The pallet rests on two long supports, one along each side of the shuttle, and this is one of them. Datum: its middle, with x positive towards the shuttle's outside and y along the lane, in mm.

- Load: 9.2 kN with the pallet off centre. The pallet is 1,000 long and stands on two cross tubes, 30 wide at y ±485; each brings half.
- Lifting beam below: 15 thick, centred on x −16.5, reaching y ±440. It has M6 threads at y 0, ±130, ±260 and ±390, and Ø8 pin holes at ±230, ±300, ±350 and ±420. Beam and support should bend as one. The beam is lifted at y 170 to 190 and −282 to −262, or the mirror image.
- Guide yokes below: M6 threads at x −35 and −12, y ±450.5 and ±482.5.
- A 2 mm rubber pad, with Ø15 openings over the M6 threads, is glued on top; nothing may stand above it.
- Room: covers lift out inboard of x −60; rail wall at x 99; shuttle ends at y ±551; thickness up to 20.
- −40 to +50 °C; 400 a year.

A flat bar shape with holes suits laser cutting, here from 10 mm S355. It is 118 mm wide, which fills the room as far as the covers allow and stays 40 mm off the rail wall. At 1,080 mm long it supports the whole pallet with 40 mm to spare at each end.

Outboard of the beam the strip overhangs by 68 mm, and past each end of the beam by 100 mm. The pallet's tubes stand on these ends, 45 mm past the beam: 4.6 kN × 45 mm is 207 N m, which bends the 118 × 10 mm section with about 105 MPa. The beam is only 15 mm wide, so the peak over its end is higher, but even twice as much stays below the 355 MPa at which S355 yields. Across the strip, the 2.65 kN outboard of the beam bends the 100 mm long end with about 54 MPa.

Screws alone would let strip and beam slide on each other. Eight pin holes make them one girder. They match the beam's, 230 to 420 mm from the middle.

All fifteen screw holes are countersunk, so that no head stands above the pad. Powder coat covers the strip.

CAD program (build123d, mm):

```python
"""Deck strip."""

from build123d import *

CLEAR = {3: 3.4, 4: 4.5, 5: 5.5, 6: 6.6, 8: 9, 10: 11}  # ISO 273 clearance holes
SINK = 2.24  # ISO 10642 head, in diameters
DECK_PIN = (8, 20)


def both(*points):
    """The points and their mirror images in the first coordinate."""
    return [(side * p[0], *p[1:]) for side in (-1, 1) for p in points]


FACE_Y = 490
DECK_X = (350, 468)
DECK_Y = 540
DECK_T = 10
BEAM_X = 385
BEAM_T = 15
DECK_SCREWS = [130 * i for i in range(-3, 4)]
DECK_PINS = [s * y for s in (-1, 1) for y in (230, 300, 350, 420)]  # make strip and beam one girder
YOKE_SCREWS = both((11.5, -16), (11.5, 16))
BLOCK_BORE_AT = 23.5
ROD_Y = FACE_Y - BLOCK_BORE_AT
DECK_ROD_X = 385.5


def at_height(z, points):
    return Locations(*[(x, y, z) for x, y in points])


def sunk(d):
    CounterSinkHole(CLEAR[d] / 2, SINK * d / 2, counter_sink_angle=90)


def holes(table):
    for d, points in table.items():
        with Locations(*points):
            Hole(d / 2)


DECK_MIDDLE, DECK_W = sum(DECK_X) / 2, DECK_X[1] - DECK_X[0]
STRIP_SCREWS, STRIP_PINS = ([(BEAM_X + BEAM_T / 2 - DECK_MIDDLE, y) for y in row] for row in (DECK_SCREWS, DECK_PINS))
STRIP_YOKE_SCREWS = [(DECK_ROD_X - DECK_MIDDLE + x, s * ROD_Y + y) for s in (-1, 1) for x, y in YOKE_SCREWS]

with BuildPart() as strip:
    with BuildSketch():
        RectangleRounded(DECK_W, 2 * DECK_Y, 6)
    extrude(amount=DECK_T)
    holes({DECK_PIN[0]: STRIP_PINS})
    with at_height(DECK_T, STRIP_SCREWS + STRIP_YOKE_SCREWS):
        sunk(6)

result = strip.part
```
